Two pulleys and a toothed belt drive our conveyor from one side, on the front of a 10 mm mount plate. Cover them so that no opening exceeds 6 mm and removal takes a tool.

Datum is the drive shaft: u toward the conveyor's tail, v up, depth from the plate's back.

- The motor shaft is at (71.7, -89.9). The plate's edge has a 27.4 mm radius round the drive shaft and 47.4 mm round the motor shaft, joined by tangents.
- All turning parts stay 2.8 mm inside that outline and end at a depth of 43.5 mm.
- An arm of the plate leaves toward the tail, between v -90 and 10.
- M4 threads enter the edge squarely at a depth of 5 mm, at (-18.7, -23.1), (13.8, -82.7) and (71.7, -137.3).
- The conveyor's belt surface is at v 17.8.

Dry workshop, 2,000 a year.

I make the cover as one deep shell that closes over the plate's edge, so the plate itself is the back wall. Moulded in ABS, it needs no seams round its two curved ends.

The wall is 2.5 mm thick, with 1 degree of draft. Inside, it starts 0.6 mm outside the plate's edge and still clears the pulleys by about 2.8 mm. At 53 mm deep, the front stays 7 mm from the shafts' ends.

A notch in the rim lets the arm out. It leaves at most 2.5 mm below the arm and 1 mm above, well under the 6 mm limit, and its roof rests on the arm's face, which sets the depth. It opens at the rim and tapers, so it comes straight off the core.

The three 4.5 mm screw holes face sideways. Drilling them in a jig saves slides in the mould.

One drawback: the top stands 12.7 mm above the conveyor's belt surface.

CAD program (build123d, mm):

```python
"""Guard."""

from math import acos, degrees, hypot
from build123d import *

EAST = (1, 0, 0)
NORTH = (0, 1, 0)
SOUTH = (0, -1, 0)
UP = (0, 0, 1)
CLEAR = {3: 3.4, 4: 4.5, 5: 5.5, 6: 6.6, 8: 9}
MOULD_DRAFT = 1
MOUNT_T = 10
ARM_L = 133
ARM_VS = (-90, 10)
TIMING_TEETH = 28
DRIVE_CENTRES, DRIVE_ANGLE = 115, -4 * 360 / TIMING_TEETH
DRIVE_LINE = Vector(1, 0).rotate(Axis.Z, DRIVE_ANGLE)
MOTOR_AT = DRIVE_LINE * DRIVE_CENTRES
GUARD_RS = (30.5, 50.5)
GUARD_DEPTH = 53
GUARD_WALL = 2.5
GUARD_NOTCH_VS, GUARD_SCREWS_ALONG = (ARM_VS[0] - 2.5, ARM_VS[1] + 1), (0.1, 0.7)  # round the arm; shares of the rear flank


def aim(at, way, across=None):
    """A place whose z points along way."""
    return Plane(origin=at, z_dir=way, x_dir=across).location


def outline(points, radius=0.0):
    """A closed outline; radius rounds every corner, a point's third number only that corner."""
    clockwise = sum(a[0] * b[1] - a[1] * b[0] for a, b in zip(points, points[1:] + points[:1])) < 0
    with BuildSketch() as sketch:
        with BuildLine():
            Polyline([p[:2] for p in (points[::-1] if clockwise else points)], close=True)
        make_face()
        for r in sorted({p[2] if len(p) > 2 else radius for p in points} - {0}):
            spots = [p for p in points if (p[2] if len(p) > 2 else radius) == r]
            fillet([v for v in sketch.vertices() if any(hypot(v.X - p[0], v.Y - p[1]) < 0.001 for p in spots)], r)
    return sketch.sketch


def prism(sketch, axis, start, end, mode=Mode.ADD, taper=0.0):
    """Extrudes a sketch, drawn in the other two coordinates in their order, along the axis."""
    plane, way = {"X": (Plane.YZ, EAST), "Y": (Plane.XZ, NORTH), "Z": (Plane.XY, UP)}[axis]
    way = Vector(way)
    extrude(Pos(way * start) * (plane * sketch), abs(end - start), way if end > start else -way, taper=taper, mode=mode)


def turned(profile, mode=Mode.ADD):
    """Revolves (radius, z) points about z."""
    revolve(Plane.XZ * outline(profile), Axis.Z, mode=mode)


def holes(places, way, d, depth, sink=0.0, pilot=None):
    """Holes from places along way, with a 90 degree countersink or a deeper pilot (d, depth) that ends in a drill's point."""
    profile = [(0, 0), (sink / 2, 0), (d / 2, (sink - d) / 2)] if sink else [(0, 0), (d / 2, 0)]
    profile += [(d / 2, depth)]
    profile += [(pilot[0] / 2, depth), (pilot[0] / 2, pilot[1]), (0, pilot[1] + 0.3 * pilot[0])] if pilot else [(0, depth)]
    with BuildPart(mode=Mode.PRIVATE) as tool:
        turned(profile)
    with Locations([aim(p, way) for p in places]):
        add(tool.part, mode=Mode.SUBTRACT)


def flank_normal(side):
    """Square to the guard's straight flank: -1 the one away from the tail, 1 the one toward it."""
    return DRIVE_LINE.rotate(Axis.Z, side * degrees(acos((GUARD_RS[0] - GUARD_RS[1]) / DRIVE_CENTRES)))


def pear(small, large):
    rear, front = flank_normal(-1), flank_normal(1)
    with BuildSketch() as sketch:
        with BuildLine():
            ThreePointArc(front * small, DRIVE_LINE * -small, rear * small)
            Line(rear * small, MOTOR_AT + rear * large)
            ThreePointArc(MOTOR_AT + rear * large, MOTOR_AT + DRIVE_LINE * large, MOTOR_AT + front * large)
            Line(MOTOR_AT + front * large, front * small)
        make_face()
    return sketch.sketch


def guard_screws(radii):
    """Place and outward way of the three screws in the mount plate's edge, on a pear of these radii."""
    rear, lift = flank_normal(-1), Vector(0, 0, MOUNT_T / 2)
    a, b = rear * radii[0] + lift, MOTOR_AT + rear * radii[1] + lift
    return [(a + (b - a) * share, rear) for share in GUARD_SCREWS_ALONG] + [(MOTOR_AT + Vector(0, -radii[1]) + lift, Vector(SOUTH))]


def guard_room():
    """The guard's inside, and the notch through which the mount plate's arm leaves it."""
    low, top = GUARD_NOTCH_VS
    with BuildPart() as room:
        prism(pear(*(r - GUARD_WALL for r in GUARD_RS)), "Z", 0, GUARD_DEPTH - GUARD_WALL, taper=MOULD_DRAFT)
        fillet(room.edges().group_by(Axis.Z)[-1], 0.8)
        prism(outline([(0, top), (ARM_L, top), (ARM_L, low), (MOTOR_AT.X, low)]), "Z", 0, MOUNT_T, taper=3 * MOULD_DRAFT)
    return room.part


def guard_shell():
    """Its skirt closes over the mount plate's edge; the walls lean by their draft"""
    with BuildPart() as piece:
        prism(pear(*GUARD_RS), "Z", 0, GUARD_DEPTH, taper=MOULD_DRAFT)
        fillet(piece.edges().group_by(Axis.Z)[-1], 1.5)
        add(guard_room(), mode=Mode.SUBTRACT)
    return piece.part


with BuildPart() as piece:
    add(guard_shell())
    for at, out in guard_screws(GUARD_RS):
        holes([at], -out, CLEAR[4], 2 * GUARD_WALL)

result = piece.part
```
